Design the bearing at each end of a small drone's tilting camera.

- Datum: the tilt axis, at the camera's middle. "Out" runs along the axis, "back" towards the tail.
- The camera weighs about 3 g. Its barrel, 14.4 mm in diameter, ends 12.5 mm out; a 4 mm trunnion goes on to 16.6 mm.
- The camera is set by hand from level to 90° down and must stay there. A 4 × 1.2 mm O-ring on the trunnion gives the friction.
- The barrel's end on the drone's left has a lug, 4.2 to 5.9 mm from the axis, 1.9 mm proud. Level, it fills the 30° forward of straight up; it must be stopped there and at 90° down.
- The belly has two cross walls, 9.5 to 10.7 and 12.7 to 14.0 mm back. Both have a slot open at the top, from 12.7 to 17.9 mm out, its bottom 3 mm below the axis. Ribs of the hull close the slots from above, down to 3 mm above the axis.
- A sprung hook of the hull comes down between the belly's two walls, 18 mm out. Its barb reaches 0.5 mm inwards, flat top 1.75 mm above the axis.
- 200,000 a year, for both ends.

One shape can serve both ends if it works upside down, which saves a mould. The neck is therefore symmetrical about the axis, 6 mm high, and fills the belly's slots.

I mould it in ABS as a round cup of the barrel's diameter, closed outside by a 1.05 mm wall. The trunnion turns in a 4.2 mm bore. Inboard of that the O-ring sits in a 5.87 mm seat: the gap round the trunnion is 0.94 mm, which squeezes the 1.2 mm ring by 22% and gives the friction.

Two ribs inside the cup meet the camera's lug at level and at 90° down, so the stop does not load the ribbon or the ring.

A key reaches 1.6 mm inwards between the belly's two walls and fixes the cheek fore and aft. The hook's barb catches in a pocket in the neck, 3.6 mm high, which holds the camera until the belly is on. A ring-shaped recess keeps the cup's wall to 0.9 mm and the seat's to 1.05 mm. Round the bore 1.9 mm is left, since the recess must draw out inboard past the seat; this may sink a faint ring into the outside, which a textured finish hides.

The model, in build123d:

```python
"""Camera cheek, drawn for the left end: x out, y back, z up. Round bearing cup beside the barrel; the hull's hook snaps into its neck, which lies in the slots of the belly's two walls, with the key between them."""

import math
from build123d import *

WALL = 0.9
PLATE = 1.05
DRAFT = 0.7
PLAY = 0.2
CAMERA_Y = -70.5
CAMERA_TILT = 90
BELLY_FRONT = -61
CHEEK_KEY = (1.2, 3.2)
BARREL = 7.2
BARREL_HALF = 12.5
CHEEK_OUT = 18
TRUNNION = 2
O_RING = (4, 1.2)
SQUEEZE = 0.22
TILT_ARC = 30
NECK_HALF = 3


def lean(height, angle=DRAFT):
    return abs(height) * math.tan(math.radians(angle))


def turn(point, angle, origin=(0, 0)):
    """A plan point turned about zero and moved to origin; a corner radius stays."""
    c, s = math.cos(math.radians(angle)), math.sin(math.radians(angle))
    return (origin[0] + point[0] * c - point[1] * s, origin[1] + point[0] * s + point[1] * c, *point[2:])


def box(x0, x1, y0, y1, radius=None):
    return [(x, y, radius) if radius else (x, y) for x, y in ((x0, y0), (x1, y0), (x1, y1), (x0, y1))]


def shrunk(points, inset):
    """The corners of an outline moved in by inset, each with its two headings and its turn."""
    spots, count = [Vector(p[0], p[1]) for p in points], len(points)
    hand = math.copysign(1, sum(spots[k - 1].cross(spots[k]).Z for k in range(count)))
    for k, spot in enumerate(spots):
        a, b = (spot - spots[k - 1]).normalized(), (spots[(k + 1) % count] - spot).normalized()
        inward = Vector(-a.Y - b.Y, a.X + b.X) * (hand / (1 + a.dot(b)))
        yield spot + inward * inset, a, b, hand * math.atan2(a.cross(b).Z, a.dot(b))


def outline(points, inset=0.0):
    """A closed wire through corners (x, y) or (x, y, radius), moved in by inset."""
    arcs, ends = [], []
    for point, (spot, a, b, bend) in zip(points, shrunk(points, inset)):
        if len(point) < 3 or abs(bend) < 1e-4:
            ends.append((spot, spot))
            arcs.append([])
            continue
        reach = max(point[2] - inset * math.copysign(1, bend), 0.15) * math.tan(abs(bend) / 2)
        ends.append((spot - a * reach, spot + b * reach))
        arcs.append([Edge.make_tangent_arc(ends[-1][0], a, ends[-1][1])])
    return Wire([e for k in range(len(points)) for e in (*arcs[k], Edge.make_line(ends[k][1], ends[(k + 1) % len(points)][0]))])


def stack(points, *levels, on=Plane.XY):
    """A solid through one outline at levels (height, inset): drafts and chamfers."""
    return Solid.make_loft([on.offset(z) * outline(points, inset) for z, inset in levels], ruled=True)


def rib(points, root, tip, draft=DRAFT, on=Plane.XY):
    return stack(points, (root, 0), (tip, lean(tip - root, draft)), on=on)


def turned(profile, on=Plane.XY):
    """A profile (radius, height[, corner radius]) revolved about the plane's normal."""
    return on * Solid.revolve(Plane.XZ * Face(outline(profile)), 360, Axis.Z)


inner, floor, wall = BARREL_HALF + PLAY, CHEEK_OUT - PLATE, BELLY_FRONT - CAMERA_Y
gland, bore = O_RING[0] / 2 + (1 - SQUEEZE) * O_RING[1], TRUNNION + PLAY / 2
with BuildPart() as cheek:
    add(turned([(0, inner), (BARREL, inner), (BARREL - 0.1, CHEEK_OUT, 0.5), (0, CHEEK_OUT)], Plane.YZ))
    add(rib(box(3, wall + CHEEK_KEY[1] + 1.4, -NECK_HALF, NECK_HALF), inner, CHEEK_OUT - 0.1, on=Plane.YZ))
    add(rib(box(wall + CHEEK_KEY[0], wall + CHEEK_KEY[1], -NECK_HALF + 0.05, NECK_HALF - 0.05), inner, inner - 1.6, on=Plane.YZ))  # key
    add(rib(box(BARREL + 0.1, wall + 0.1, -NECK_HALF + 1.2, NECK_HALF - 1.2), inner, floor - 0.1, on=Plane.YZ), mode=Mode.SUBTRACT)
    add(rib(box(wall + CHEEK_KEY[0] + 0.1, wall + CHEEK_KEY[1], -NECK_HALF + 1.2, NECK_HALF - 1.2), CHEEK_OUT, inner + 1.1, on=Plane.YZ), mode=Mode.SUBTRACT)
    add(turned([(gland + PLATE, inner), (BARREL - WALL, inner), (BARREL - WALL - 0.09, floor), (gland + PLATE + 0.08, floor)], Plane.YZ), mode=Mode.SUBTRACT)
    add(turned([(0, inner), (gland + 0.15, inner), (gland, inner + 0.2), (gland, inner + 1.6), (bore, inner + 1.6), (bore, floor), (0, floor)], Plane.YZ), mode=Mode.SUBTRACT)
    stops = [box(0, 1.2, 3.5, 6.6), [turn(p, CAMERA_TILT + TILT_ARC) for p in box(-1.2, 0, 3.5, 6.6)]]
    add([rib(stop, CHEEK_OUT - 0.7, inner + 0.1, 0.55, Plane.YZ) for stop in stops])

result = cheek.part
```
